Each side of an arc-welding robot's wrist has a belt drive that needs a cover against dust, splashes and fingers: two per robot, 800 a year. The two sides are the same shape, turned half a turn about the forearm.

Take the front pulley's axis, on which the wrist tilts, as origin and the cheek's flat face as height 0. The face holds an outline that wraps circles (x, y, radius) of (0, 0, 46), (−290, −56, 150), (−350, 64, 30) and (−354, 18, 26), and a hollow of radius 300 about (−200, −308). The pulleys' screw heads reach 16.7 mm high. Round the larger of the two sides' front pulleys, the belt's back runs 35.2 mm from the origin; each side's motor pulley, up to 33 mm across, stands at about (−315, 62). Three M4 posts, 18 mm high, stand at (−64, 10), (−222, 44) and (−350, 24). A seal on the face is 2 mm thick when squeezed. Fitters take the cover off to tension the belt.

Nothing loads this cover but a knock, and 800 a year would hardly repay an injection mould. Vacuum-forming 2.5 mm ABS sheet needs only a simple plug. It asks for draft and generous corners, so the walls lean 4° and the top edge has a 15 mm radius.

The outline follows the cheek, and the rim starts at 2 mm, on the squeezed seal. The top is 20.5 mm high. Its underside, at 18 mm, rests on the three posts, so the screws clamp against solid stops and cannot crush the seal. That leaves 1.3 mm over the pulleys' screw heads.

Three 4.5 mm holes are the only openings. Because the two sides match by rotation, one tool and one spare serve both. Spatter can mark ABS, so the cover is treated as a replaceable piece. Plain ABS also burns on once spatter has lit it, so the sheet must be a flame-retardant grade, UL 94 V-0.

CAD program (CadQuery, mm):

```python
"""Belt cover."""

import math
import cadquery as cq

FOAM_GAP = 2
CLEARANCE = {3: 3.4, 4: 4.5, 5: 5.5, 6: 6.6, 8: 9, 10: 11, 12: 13.5, 20: 22}  # ISO 273
CHEEK = [(0, 0, 46), (-290, -56, 150), (-350, 64, 30), (-354, 18, 26), (-200, -308, -300)]
COVER_HEIGHT, COVER_WALL, COVER_EDGE, COVER_DRAFT = 20.5, 2.5, 15, 4
COVER_SCREWS = [(-64, 10), (-222, 44), (-350, 24)]


def band_outline(plane, circles, grow=0):
    """The outline of a band that runs anticlockwise round circles (x, y, radius); a negative radius is a hollow."""
    circles = [(x, y, r + grow) for x, y, r in circles]
    runs = []
    for (ax, ay, ra), (bx, by, rb) in zip(circles, circles[1:] + circles[:1]):
        length = math.hypot(bx - ax, by - ay)
        angle = math.atan2(by - ay, bx - ax) - math.acos((ra - rb) / length)
        nx, ny = math.cos(angle), math.sin(angle)
        runs.append(((ax + nx * ra, ay + ny * ra), (bx + nx * rb, by + ny * rb)))
    band = plane.moveTo(*runs[0][0])
    for (_, end), (following, _) in zip(runs, runs[1:] + runs[:1]):
        band = band.lineTo(*end).tangentArcPoint(following, relative=False)
    return band.close()


def cover_body(wall=0, below=0):
    grow = below * math.tan(math.radians(COVER_DRAFT)) - wall
    return (
        band_outline(cq.Workplane("XY", origin=(0, 0, -below)), CHEEK, grow)
        .extrude(COVER_HEIGHT - wall + below, taper=COVER_DRAFT)
        .faces(">Z")
        .edges()
        .fillet(COVER_EDGE - wall)
    )


def make_belt_cover():
    cover = cover_body(below=-FOAM_GAP).cut(cover_body(COVER_WALL, 1))
    screw_holes = (
        cq.Workplane("XY", origin=(0, 0, COVER_HEIGHT))
        .pushPoints(COVER_SCREWS)
        .circle(CLEARANCE[4] / 2)
        .extrude(-(COVER_WALL + 1))
    )
    return cover.cut(screw_holes)


result = make_belt_cover()
```
